This white shell hides the front of a water cannon's body and turns with it. Origin: pan axis at the mounting face; x forward, y left, z up.

- Fixing faces for M6 screws from the front, as x (y, z): 70.5 (−116, 128) and (38, 92); 150.5 (69, 271); 147.5 (−126, 271); 130.5 (±208, 316).
- Round the pan axis it clears a 116 mm housing.
- A 78 mm barrel swings from −38° to +88° about x = 92, z = 274, with a plug 53 mm below its axis, 47 mm out. A 102 mm shroud slides along the barrel, its rear edge 74 mm out at the nearest.
- About the same x and z, the 116 mm tilt housing lies inside the shell from y = −54 to −136; it carries the fixing at (−126, 271).
- The rear cover meets it along x = 0 up to z = 60, x = 38 at z = 226, and x = 114 above z = 285. Rain must not run straight in.
- Takes a 250 N push by hand.
- Not over 560 mm wide. Sun, grit and hosing; 1,500 a year, and spares must fit.

White plastic in the sun for years points to ASA. Injection moulding gives the wells and bosses for the six screws in the same shot, and every spare comes out alike.

The shell is 3 mm thick and just under 500 mm wide. It pulls off the mould along x: sides have 1.5° of draft, and the screw wells open forward with a 15° taper. Each well ends in a floor on its fixing face, with a 10.5 mm hole for a brass sleeve that takes the screw's clamp off the plastic. At the side fixing (−126, 271) the floor is 6 mm thick, which makes up for the lower face there.

The barrel's slot is about 92 mm wide, leaving at least 6 mm each side. It starts at z = 196 and runs out through the top, so the cover slides on from the front with the barrel raised. The shroud is wider than the slot and stays outside: fully back and at −38° it passes the front face by only about 1 mm, which must be checked on the first mouldings.

The rim carries on 8 mm past the seam, for the rear cover to lap over and shed rain. How far the large faces give under 250 N is to be tested.

The part in FreeCAD (millimetres):

```python
"""Front cover."""

import FreeCAD as App
import Part
from FreeCAD import Vector
import math


def cos(degrees):
    return math.cos(math.radians(degrees))


def tan(degrees):
    return math.tan(math.radians(degrees))


TILT_X = 92
COVER_FLAT = 55.5  # seat of a front cover screw on the tilt housing
WALL, DRAFT = 3, tan(1.5)
COVER_BOTTOM, COVER_TOP = 44, 335
LAP = 8
HEART = [(119, COVER_BOTTOM, 35), (248, 255, 59), (244, COVER_TOP, 46)]  # half the width
FACE = [(79, COVER_BOTTOM, 14), (79, 163, 70), (159, 236, 66), (159, COVER_TOP + 1.5, 58)]
SEAM = [(0, 0, 0), (0, 60, 40), (38, 226, 35), (114, 285, 45), (114, 380, 0)]
CORNER_DEEP, CORNER_WIDE, CORNER_PULL, COVER_ROWS = 55, 28, 0.46, 44
SLOT_WIDTH, SLOT_BOTTOM, SLOT_BACK, SLOT_R = 92, 196, 64, 14
NECK_HOLE = 122
WELL_D, WELL_TAPER = 15, 15
WIDE_LIMITER_D = 10.5
LIMITER_PROUD = 0.1
FRAME_FACE = 70.5
LOW_SCREWS, NEAR_SCREW, FAR_SCREW, LOBE_SCREW = [(-116, 128), (38, 92)], (-126, 271), (69, 271), (208, 316)
FAR_POST, LOBE_POST = 80, 60


def line(a, b):
    return Part.LineSegment(a, b).toShape()


def bezier(poles):
    curve = Part.BezierCurve()
    curve.setPoles(poles)
    return curve.toShape()


def outline(corners):
    """A face in the XZ plane from corners (x, z) or (x, z, radius)."""
    points = [Vector(c[0], 0, c[1]) for c in corners]
    stops = []
    for k, corner in enumerate(corners):
        b = points[k]
        r = corner[2] if len(corner) > 2 else 0
        if not r:
            stops.append([b])
            continue
        before = (points[k - 1] - b).normalize()
        after = (points[(k + 1) % len(points)] - b).normalize()
        half = before.getAngle(after) / 2
        run = r / math.tan(half)
        middle = (before + after).normalize() * (r / math.sin(half) - r)
        stops.append([b + before * run, b + middle, b + after * run])
    edges = []
    for k, stop in enumerate(stops):
        edges.append(line(stops[k - 1][-1], stop[0]))
        if len(stop) == 3:
            edges.append(Part.Arc(*stop).toShape())
    return Part.Face(Part.Wire(edges))


def spin(outside, at):
    """Revolves the profile (diameter, x), with x rising, about the line through at along X."""
    corners = [(p[1], p[0] / 2, *p[2:]) for p in outside]
    corners = [(corners[0][0], 0), *corners, (corners[-1][0], 0)]
    return outline(corners).revolve(Vector(0, 0, 0), Vector(1, 0, 0), 360).translated(at)


def trace(corners, inset=0):
    """Points along a line with rounded corners, moved to its left by inset."""
    points = []
    for a, b, c in zip(corners, corners[1:], corners[2:]):
        before, after = math.atan2(b[1] - a[1], b[0] - a[0]), math.atan2(c[1] - b[1], c[0] - b[0])
        turn = (after - before + math.pi) % math.tau - math.pi
        r = math.copysign(b[2], turn)
        run = r * math.tan(turn / 2)
        u, z = b[0] - run * math.cos(before) - r * math.sin(before), b[1] - run * math.sin(before) + r * math.cos(before)
        points += [(u + (r - inset) * math.sin(before + turn * k / 200), z - (r - inset) * math.cos(before + turn * k / 200)) for k in range(201)]
    return points


LOBE_SCREWS = [(side * LOBE_SCREW[0], LOBE_SCREW[1]) for side in (-1, 1)]


def edge_line(corners, inset):
    return trace([(-300, corners[0][1]), *corners, (-300, corners[-1][1])], inset)


def upright_line(corners):
    return [corners[0][:2], *trace(corners), corners[-1][:2]]


def across(points, z):
    """Where a rising line lies at the height z."""
    k = min(max(sum(p[1] <= z for p in points), 1), len(points) - 1)
    (u0, z0), (u1, z1) = points[k - 1], points[k]
    return u0 + (u1 - u0) * min(max((z - z0) / (z1 - z0), 0), 1)


def cover_body(inset):
    """The front cover as a solid, inset from its skin; it runs on past the seam."""
    heart, profile, seam = edge_line(HEART, inset), edge_line(FACE, inset), upright_line(SEAM)
    low, high = COVER_BOTTOM + inset, COVER_TOP - inset
    heights = [low + (high - low) * (1 - cos(k / 8)) / 2 for k in range(180 * 8 + 1)]
    path = [(across(heart, z), across(profile, z), z) for z in heights]
    run = [0]
    for a, b in zip(path, path[1:]):
        run.append(run[-1] + math.dist(a, b))
    sections = []
    for row in range(COVER_ROWS):
        z = across(list(zip(heights, run)), run[-1] * row / (COVER_ROWS - 1))
        half, end, parting = across(heart, z), across(profile, z), across(seam, z)
        deep = (CORNER_DEEP - inset) * math.tanh((end - parting + 4) / (CORNER_DEEP - inset))
        wide = CORNER_WIDE - inset
        start, pull, rim = end - deep, end - deep * CORNER_PULL, parting - (2 * LAP + inset)

        def side(x):
            return half - DRAFT * (x - parting)

        def rise(x):
            return z + DRAFT * (x - parting) * (1 - 2 * (z - low) / (high - low))

        plan = [(rim, side(rim)), (start, side(start)), (pull, side(pull)), (end, side(end) - CORNER_PULL * wide), (end, side(end) - wide)]
        far, near = [[Vector(x, hand * y, rise(x)) for x, y in plan] for hand in (1, -1)]
        sections.append(Part.Wire([line(far[0], far[1]), bezier(far[1:]), line(far[4], near[4]),
                                   bezier(near[:0:-1]), line(near[1], near[0]), line(near[0], far[0])]))
    return Part.makeLoft(sections, True, False, False, 8)


def beyond_seam():
    """All that lies past the rim of the front cover."""
    rim = [(x - LAP, z, r) for x, z, r in SEAM]
    face = outline([*rim, (-220, SEAM[-1][1]), (-220, 0)])
    return face.translated(Vector(0, -320, 0)).extrude(Vector(0, 640, 0))


def neck_opening():
    """Half of the hole round the pan swivel; it flares toward the seam."""
    r = NECK_HOLE / 2
    lean = math.acos(1 / 30)  # 1 wider over a run of 30
    u, v = math.cos(lean), math.sin(lean)
    right, left = Vector(r * u, -r * v, 0), Vector(r * u, r * v, 0)
    back_left, back_right = Vector(-30 + (r + 1) * u, (r + 1) * v, 0), Vector(-30 + (r + 1) * u, -(r + 1) * v, 0)
    wire = Part.Wire([Part.Arc(right, Vector(r, 0, 0), left).toShape(), line(left, back_left),
                      line(back_left, back_right), line(back_right, right)])
    return Part.Face(wire).extrude(Vector(0, 0, COVER_BOTTOM + 12))


def wells(places):
    """Bosses behind a cover's screws, and the wells with their holes; places: x of the seat behind, x of the floor, y, z."""
    bosses, holes = [], []
    for seat, floor, y, z in places:
        thick = abs(floor - seat)
        at = Vector(floor, y, z)
        bosses.append(spin([(WELL_D + 4.5 - 2 * (thick - WALL), -thick), (WELL_D + 2 * WALL, 0), (WELL_D + 2 * WALL + 80 * tan(WELL_TAPER), 40)], at))
        holes.append(spin([(WIDE_LIMITER_D, -thick - 1), (WIDE_LIMITER_D, -LIMITER_PROUD), (WELL_D, -LIMITER_PROUD, 1), (WELL_D + 90 * tan(WELL_TAPER), 45)], at))
    return bosses, holes


FRONT_WELLS = [*[(FRAME_FACE, FRAME_FACE + WALL, *p) for p in LOW_SCREWS],
               *[(FRAME_FACE + post, FRAME_FACE + post + WALL, *p) for post, points in ((FAR_POST, [FAR_SCREW]), (LOBE_POST, LOBE_SCREWS)) for p in points],
               (TILT_X + COVER_FLAT, FRAME_FACE + FAR_POST + WALL, *NEAR_SCREW)]


def front_features():
    """What is added inside the front cover, and what is cut through it."""
    bosses, holes = wells(FRONT_WELLS)
    edge = [(SLOT_BACK, SLOT_WIDTH / 2 - 0.7), (SLOT_BACK + 150, SLOT_WIDTH / 2 + 1.6)]
    corners = [Vector(x, y, SLOT_BOTTOM) for x, y in [*edge, *[(x, -y) for x, y in edge[::-1]]]]
    slot = Part.Face(Part.makePolygon([*corners, corners[0]])).extrude(Vector(0, 0, 200))
    # the two long edges of the slot's floor
    long_edges = [e for e in slot.Edges if abs(e.BoundBox.ZMax - SLOT_BOTTOM) < 0.01 and e.Length > 140]
    return bosses, holes, slot.makeFillet(SLOT_R, long_edges)


bosses, holes, slot = front_features()
hollow = cover_body(WALL)
for boss in bosses:
    hollow = hollow.cut(boss)
cover = cover_body(0).cut(hollow)
for tool in (beyond_seam(), *holes, slot, neck_opening()):
    cover = cover.cut(tool)

result = cover
Part.show(result)
```
